Design the soft gripping element of a size 15 flat suction cup, 20,000 a year. It seats against a flat metal face 13.7 mm across, the datum, from which a fixed spigot points down: a neck 5 mm across and 3 mm long, then a head 6.5 mm across that ends 5.5 mm below the datum, with a 25° lead-in and a 2 mm air bore. It must seal on the spigot, stay on at a 16 N pull, and be changed by hand without tools. At 0.6 bar below the atmosphere it should hold 8 N on smooth, dry, flat work, grip convex work down to 20 mm radius, and take up 1.5 mm of height error. Room is 12 mm below the datum and 20 mm across, also while gripping. Expect traces of machine oil. No wall may be under 0.8 mm, except tapering edges.

Nitrile rubber of 55 Shore A withstands the oil and stretches over the head. It is transfer moulded, with one piece of steel forming the whole sealing face, so no parting line crosses it.

A 14.9 mm sealing circle gives 10.5 N in theory; on slippery work the cup may fall just short of 8 N, which is to be tested. The lip wall is about 0.8 mm thick and tapers to a 0.25 mm land, so that its edge rolls over and slides outward. Six ribs stop the stroke at 1.7 mm and hold the floor off the work, which keeps the 3 mm passage open. Grippy work needs a push for the full stroke, and a 20 mm radius leaves only 0.5 mm.

The 4.4 mm throat stretches 14% on the neck and seals there. Under it, a ramp at 65° to the axis catches the head and draws the collar against the metal. The 5.8 mm pocket leaves 0.3 mm below the head. A waist lets the skirt tilt.

CAD program (FreeCAD, mm):

```python
"""Cup, drawn as moulded: z = 0 is the plane of the free lip, and the metal face it seats against is at z = 10."""

import math
import FreeCAD as App
import Part
from FreeCAD import Vector


def tan(degrees):
    return math.tan(math.radians(degrees))


neck_length = 3
head_length = 2.5
spigot_length = neck_length + head_length
cup_height = 10
lip_d = 15.4
rim_height = 0.4
waist_d = 10
waist_z = 4.5
waist_r = 0.3
collar_foot_d = 12
collar_foot_z = 5.1
collar_foot_r = 1
collar_d = 13
collar_z = 7.5
collar_top_d = 12
lip_land = 0.25  # so narrow that the edge rolls over and slides outward on dry work
bevel_angle = 35  # of the sealing cone to the work: it tapers the lip to its edge
bevel_height = 0.6  # here the lip is 0.8 thick
bevel_r = 1
recess_angle = 55  # to the work
recess_depth = 2  # at the lip's root
recess_r = 0.5
floor_angle = 5  # the floor rises to the passage, and clears work of 15 radius
stroke = 1.7  # of the lip, until the ribs meet the work
rib_count = 6
rib_circle_d = 8
rib_length = 2
rib_width = 1
rib_draft = 10
passage_d = 3
throat_d = 4.4  # 12% under the neck, where it seals
throat_length = 3  # the head presses into the ramp under it, and draws the collar against the metal face
mouth_length = 1
mouth_angle = 30
ramp_angle = 65  # to the axis: it catches behind the head, and cams the throat open as the mould's pin is drawn
pocket_d = 5.8
pocket_r = 0.5
tip_clearance = 0.3
draft = 1
seal_d = lip_d - 2 * lip_land
bevel_d = seal_d - 2 * bevel_height / tan(bevel_angle)
recess_floor_d = bevel_d - 2 * (recess_depth - bevel_height) / tan(recess_angle)
floor_z = recess_depth + (recess_floor_d - passage_d) / 2 * tan(floor_angle)
mouth_d = throat_d + 2 * mouth_length * tan(mouth_angle)
throat_z = cup_height - throat_length
ramp_z = throat_z - (pocket_d - throat_d) / 2 / tan(ramp_angle)
pocket_z = cup_height - spigot_length - tip_clearance


def polyline(*corners):
    """Edges in the XZ plane through the given (diameter, z, fillet radius)."""
    points = [Vector(d / 2, 0, z) for d, z, r in corners]
    edges = []
    start = points[0]
    for i in range(1, len(points) - 1):
        point, r = points[i], corners[i][2]
        if r == 0:
            edges.append(Part.LineSegment(start, point).toShape())
            start = point
            continue
        back = (points[i - 1] - point).normalize()
        ahead = (points[i + 1] - point).normalize()
        half_angle = back.getAngle(ahead) / 2
        setback = r / math.tan(half_angle)
        middle = point + (back + ahead).normalize() * (r / math.sin(half_angle) - r)
        end = point + ahead * setback
        edges.append(Part.LineSegment(start, point + back * setback).toShape())
        edges.append(Part.Arc(point + back * setback, middle, end).toShape())
        start = end
    edges.append(Part.LineSegment(start, points[-1]).toShape())
    return edges


def revolved(edges):
    """The solid that a closed profile sweeps about the Z axis."""
    return Part.Face(Part.Wire(edges)).revolve(Vector(0, 0, 0), Vector(0, 0, 1), 360)


# Rim, conical skirt, waist and barrel collar
waist = Vector(waist_d / 2, 0, waist_z)
collar_foot = Vector(collar_foot_d / 2, 0, collar_foot_z)
collar_middle = Vector(collar_d / 2, 0, collar_z)
collar_top = Vector(collar_top_d / 2, 0, cup_height)
barrel = Part.Circle(collar_foot, collar_middle, collar_top)

# The collar foot's fillet touches the line from the waist and the inside of the barrel's arc
along = (collar_foot - waist).normalize()
inward = Vector(-along.z, 0, along.x)
offset = collar_foot + inward * collar_foot_r - barrel.Center
reach = offset.dot(along)
setback = reach - math.sqrt(reach**2 - offset.dot(offset) + (barrel.Radius - collar_foot_r) ** 2)
foot_start = collar_foot - along * setback
foot_centre = foot_start + inward * collar_foot_r
foot_end = foot_centre + (foot_centre - barrel.Center).normalize() * collar_foot_r
foot_middle = foot_centre + (foot_start + foot_end - foot_centre * 2).normalize() * collar_foot_r

outline = polyline(
    (collar_top_d, cup_height, 0),
    (0, cup_height, 0),
    (0, 0, 0),
    (lip_d, 0, 0),
    (lip_d, rim_height, 0),
    (waist_d, waist_z, waist_r),
    (2 * foot_start.x, foot_start.z, 0),
)
outline.append(Part.Arc(foot_start, foot_middle, foot_end).toShape())
outline.append(Part.Arc(foot_end, collar_middle, collar_top).toShape())
cup = revolved(outline)

# Suction recess, which leaves a tapered lip that spreads under vacuum
recess = polyline(
    (0, 0, 0),
    (seal_d, 0, 0),
    (bevel_d, bevel_height, bevel_r),
    (recess_floor_d, recess_depth, recess_r),
    (passage_d, floor_z, 0),
    (0, floor_z, 0),
    (0, 0, 0),
)
cup = cup.cut(revolved(recess))

# Ribs end the stroke, and keep the floor off the work so that the passage stays open
rib_height = floor_z - stroke
foot_y = rib_width / 2
root_y = foot_y + rib_height * tan(rib_draft)
inner = Vector((rib_circle_d - rib_length + rib_width) / 2, 0, stroke)
outer = Vector((rib_circle_d + rib_length - rib_width) / 2, 0, stroke)
section = Part.Face(Part.makePolygon([
    Vector(inner.x, -foot_y, stroke),
    Vector(inner.x, foot_y, stroke),
    Vector(inner.x, root_y, floor_z),
    Vector(inner.x, -root_y, floor_z),
    Vector(inner.x, -foot_y, stroke),
]))
inner_end = Part.makeCone(foot_y, root_y, rib_height, inner, Vector(0, 0, 1), 180)
inner_end.rotate(inner, Vector(0, 0, 1), 90)
outer_end = Part.makeCone(foot_y, root_y, rib_height, outer, Vector(0, 0, 1), 180)
outer_end.rotate(outer, Vector(0, 0, 1), -90)
rib = section.extrude(outer - inner).multiFuse([inner_end, outer_end]).removeSplitter()
ribs = []
for i in range(rib_count):
    copy = rib.copy()
    copy.rotate(Vector(0, 0, 0), Vector(0, 0, 1), i * 360 / rib_count)
    ribs.append(copy)
cup = cup.multiFuse(ribs).removeSplitter()

# Air passage, pocket for the head, release ramp, and throat with its lead-in
socket = polyline(
    (0, floor_z, 0),
    (passage_d, floor_z, 0),
    (passage_d + 2 * (pocket_z - floor_z) * tan(draft), pocket_z, pocket_r),
    (pocket_d, pocket_z, pocket_r),
    (pocket_d, ramp_z, pocket_r),
    (throat_d, throat_z, pocket_r),
    (throat_d, cup_height - mouth_length, 0),
    (mouth_d, cup_height, 0),
    (0, cup_height, 0),
    (0, floor_z, 0),
)
cup = cup.cut(revolved(socket))

result = cup.removeSplitter()
Part.show(result)
```
